A steel band, 5.5 mm wide and 0.05 mm thick, ends on a flat on an aluminium link, and something has to hold it down there. The flat starts where it leaves a drum and is 19.2 mm long, closed by a step. An M2.5 button-head screw stands 15 mm along it. A 1.5 mm peg stands 3.1 mm nearer the drum and rises 1.15 mm above the band. A second band runs 0.9 mm away at the side.

The band pulls with 37 N in normal running and up to 170 N in a hard stop; the peg hole shouldn't carry that alone. Take 1 kN from the screw. High vacuum, 120 °C, 800 a year.

Friction can take the pull off the peg hole. With 1 kN from the screw, two faces and a coefficient of 0.15, the band holds about 300 N against the 170 N peak. That calls for a simple clamping plate.

It is laser-cut from 1.2 mm 304 sheet, which just covers the peg's end. The plate is 5.5 mm wide like its band, so it stays clear of the next one, and 12 mm long. It reaches 9.5 mm from the screw toward the drum and covers the peg. Its edge then lies 5.5 mm before the drum's curve, so the band isn't bent at the clamped edge.

The screw hole is 2.7 mm and the peg hole is reamed to 1.52 mm. The peg keeps the plate from turning as the screw is tightened. Corners are rounded to 1 mm.

The model, in build123d:

```python
"""Band anchor."""

from build123d import *

CLEAR = {2.5: 2.7, 3: 3.4, 4: 4.5, 5: 5.5}
ANCHOR_L = 12
ANCHOR_T = 1.2
BAND_END = 2.5
BAND_W = 5.5
PEG_D = 1.5
PEG_AHEAD = 3.1
PEG_PLAY = 0.02


def band_plate_outline(length):
    with BuildSketch() as outline:
        with Locations((BAND_END - length / 2, 0)):
            RectangleRounded(length, BAND_W, 1)
    return outline.sketch


length = ANCHOR_L

with BuildPart() as plate:
    extrude(band_plate_outline(length), ANCHOR_T)
    Hole(CLEAR[2.5] / 2)
    with Locations((-PEG_AHEAD, 0)):
        Hole((PEG_D + PEG_PLAY) / 2)

result = plate.part
```
